Four of these join an underwater thruster's motor pod, its duct and the vehicle. Positions run aft from the centre of the pod's support rod; the inner face lies 45 mm from the shaft.

- At 0: a 5 mm rod shoulders on the inner face. Its M4 stud projects 7 mm and takes a lock nut 5 high and 8.1 across its corners, tightened by socket wrench to 1.25 kN.
- At 10 and 22: M4 screws from a flat vehicle bracket on the outer face. Nothing may stand proud of that face.
- At 35 and 60: M4 × 8 cap screws, heads 7 × 4, into a round duct of 90 mm diameter and 4 mm wall that spans 28 to 70.
- Everything stays inside a 120 mm circle about the shaft.
- Loads along the bar: 40 N of thrust, 147 N in a knock.
- Sea water. 4,000 a year.

The flat bracket sets the thickness: nut and screw heads must sink below the outer face. At 7 mm, a 5 mm counterbore hides the nut and leaves 2 mm under it. The screw heads need 4 mm and leave 3 mm, so an M4 × 8 passes through the 4 mm duct wall with 1 mm over.

A socket wrench needs a 10.2 mm counterbore, and 11.5 mm of width leaves 0.65 mm beside it. In front, where the bar ends 5.5 mm from the rod's centre, only 0.4 mm is left. These are thin lips, but they carry little load. The rod's shoulder presses on about 6.4 mm², so 1.25 kN makes some 195 MPa. That is under the yield of 6061-T6, but leaves little room for harder tightening.

The bracket's screws get threads through the full 7 mm. Outline, holes and the 5 mm radius on the aft outer corner are all milled from the top, then the grip is faced off. The bar is 75 mm long, tumbled and anodised.

The model, in CadQuery:

```python
"""Bar. Along x from its front end, 5.5 ahead of the rod's centre, with the face that lies on the duct at z = 0.

Stations (*_AT) run aft from the pod's nose; the rod's centre is at 88.
"""

import cadquery as cq

EDGE = 0.3  # broken edges
CLEAR = {3: 3.2, 4: 4.5}  # ISO 273 clearance holes
SEAM_AT = 82.5
BAR_L, BAR_W, BAR_T, BAR_END_R = 75, 11.5, 7, 5
BAR_AT = SEAM_AT
FRAME_SCREW = 4
STRUT_AT, MOUNTS_AT, DUCT_SCREWS_AT = 88, (98, 110), (123, 148)  # the vehicle bolts to the two free M4 holes
NUT_CBORE_D, NUT_CBORE_L, HEAD_CBORE_D, HEAD_CBORE_L = 10.2, 5, 7.5, 4
BAR_EDGE = 0.15  # bright chamfer round the outer face, the front end and the counterbores
STUD_HOLE = 4.1

side = (
    cq.Workplane("XY")
    .box(BAR_L, 2 * BAR_W, BAR_T, centered=(False, True, False))
    .edges(">X and >Z")
    .fillet(BAR_END_R)
)

bar = (
    cq.Workplane("XY")
    .box(BAR_L, BAR_W, BAR_T, centered=(False, True, False))
    .edges("|Z and <X")
    .chamfer(BAR_EDGE)
    .faces(">Z")
    .edges()
    .chamfer(BAR_EDGE)
    .intersect(side)
)

mounts = [(at, 0) for at in MOUNTS_AT]
duct_screws = [(at, 0) for at in DUCT_SCREWS_AT]

bar = (
    bar.copyWorkplane(cq.Workplane("XY", origin=(-BAR_AT, 0, BAR_T)))
    .pushPoints([(STRUT_AT, 0)])
    .hole(STUD_HOLE)
    .pushPoints([(STRUT_AT, 0)])
    .cskHole(NUT_CBORE_D, NUT_CBORE_D + 2 * BAR_EDGE, 90, depth=NUT_CBORE_L)
    .pushPoints(mounts)
    .cskHole(FRAME_SCREW, FRAME_SCREW + 2 * EDGE, 90)
    .pushPoints(duct_screws)
    .hole(CLEAR[FRAME_SCREW])
    .pushPoints(duct_screws)
    .cskHole(HEAD_CBORE_D, HEAD_CBORE_D + 2 * BAR_EDGE, 90, depth=HEAD_CBORE_L)
)

result = bar
```
